- Purpose: a small thumb slider on the front of a hand-held dispenser. It moves a label strip inside the handle through 11 mm, in two steps of 5.5 mm.
- All depths are from the floor of the handle's recess.
- Recess: 8 mm wide, 16.16 mm long, 1.3 mm deep at the middle. Its ends stop the slider at both ends of the travel. A slot 4.4 mm wide runs through its floor.
- Label strip: its back lies about 3 mm behind the floor. A hole in it, 4 mm wide and 3.8 mm high, takes the slider, which is fitted from outside after the handle is closed.
- Behind the strip, a carriage moves 4.4 mm from the floor and must not be touched.
- Thumb force: about 5 N along the slot, estimated. Gloves may be wet.
- Wiped with 70% ethanol. We need 10,000 a year.

The recess fixes the plate. Its length of 16.16 mm less 11 mm of travel leaves 5.16 mm, so the plate is 5 mm long and stops within 0.08 mm of each outer position. At 7.7 mm wide it has 0.15 mm on each side and always covers the slot's width.

The plate is 1.4 mm thick, nearly flush with the handle at the middle. The handle is round, so the flat plate's sides stand about 0.75 mm proud. Three round ribs rise another 0.6 mm and give a wet glove something to push.

The handle is already closed, so the slider snaps in from outside. Two hooks, 0.8 mm thick, pass through the slot and catch behind the strip with barbs 0.35 mm over the hole's edge. With the plate pressed onto the floor they end 4.05 mm behind it, 0.35 mm short of the carriage. Being so short they strain by 1.5 × 0.8 × 0.35/3.15² = 4% on fitting. Acetal takes that once or a few times, which is enough here, and it slides easily and stands ethanol. Two slides in the mould form the barbs.

The model, in FreeCAD:

```python
"""Range selector."""

import FreeCAD as App
import Part
from FreeCAD import Vector

SELECTOR_L = 5
SELECTOR_T = 1.4
SELECTOR_HOOKS = (4, 3.6)


def prism(points, half):
    """An outline drawn out to both sides of its plane."""
    outline = [Vector(-half, y, z) for y, z in points]
    face = Part.Face(Part.makePolygon(outline + outline[:1]))
    return face.extrude(Vector(2 * half, 0, 0))


def both(solid):
    """A feature and its twin on the other side."""
    return [solid, solid.mirror(Vector(0, 0, 0), Vector(0, 1, 0))]


def hooks(span, width, grip, thick=0.8, lead=0.9):
    """Two snap hooks under z = 0, for a hole that is span wide in Y."""
    y = span / 2 - 0.05
    return both(prism([(y - thick, 0), (y - thick, -grip - lead), (y - 0.2, -grip - lead), (y + 0.4, -grip), (y, -grip), (y, 0)], width / 2))


selector = Part.makeBox(SELECTOR_L, 7.7, SELECTOR_T, Vector(-SELECTOR_L / 2, -7.7 / 2, 0))
ribs = [Part.makeCylinder(0.6, 7, Vector(x, -3.5, 1.4), Vector(0, 1, 0)) for x in (-1.7, 0, 1.7)]
selector = selector.multiFuse(ribs + hooks(*SELECTOR_HOOKS, 3.15)).removeSplitter()

result = selector
Part.show(result)
```
